The camera on our small drone needs a bright metallic frame round its window. It finishes the front and holds the window in position while its glue sets. The housing's flat face is 13.2 × 7.8 mm with corners of 1.0 mm radius. The clear window, 10.7 × 5.2 × 0.5 mm with 0.5 mm corners, lies centred on that face. The housing has no recess for it, and its edges should not take the first scratch when the nose touches something. Behind it the lens sees 110° across the picture's diagonal, from a point 0.8 mm behind the face, and the frame must stay out of the picture. There is no load beyond handling. The whole craft may weigh 80 g, so keep it light. 200,000 a year.

A metal frame would add mass for looks alone. ABS takes chrome plating well, so I mould the frame and plate it.

Its outline is that of the housing's face, 13.2 × 7.8 mm, and narrows by 0.1 mm a side toward the front so that it leaves the mould. The opening is 10.9 × 5.4 mm, which places the window with 0.1 mm a side before plating. That leaves a rim about 1.2 mm wide, enough to mould and to glue. About 0.03 mm of copper, nickel and chrome on each wall leaves 0.14 mm of play in all, and tolerances of ±0.05 mm on the frame and on the window can take 0.1 mm of it. An opening with 0.05 mm a side would keep only 0.04 mm in all after plating, and some windows would not go in.

I make it 1.2 mm thick, so the window lies 0.7 mm below the front edge and is protected. The view sets the upper limit. The frame's front is 2.0 mm ahead of the lens's viewpoint, and its long edges stand 2.7 mm from the axis, which leaves 53° straight up and down. The 55° half angle applies only toward the corners, where the opening reaches further out.

The part in CadQuery (millimetres):

```python
"""Camera bezel."""

import cadquery as cq

CAMERA_FACE = (13.2, 7.8)
PANE = (10.7, 5.2)
BEZEL_T = 1.2


def smaller(size, by):
    return (size[0] - 2 * by, size[1] - 2 * by)


def rounded(size, radius):
    return cq.Sketch().rect(*size).vertices().fillet(radius)


bottom = rounded(CAMERA_FACE, 1.0)
top = rounded(smaller(CAMERA_FACE, 0.1), 0.9).moved(cq.Location(cq.Vector(0, 0, BEZEL_T)))
bezel = cq.Workplane("XY").placeSketch(bottom, top).loft(ruled=True)

# room for the plating, 0.03 on each wall, and for play
opening = cq.Workplane("XY").placeSketch(rounded(smaller(PANE, -0.1), 0.5)).extrude(BEZEL_T)

result = bezel.cut(opening)
```
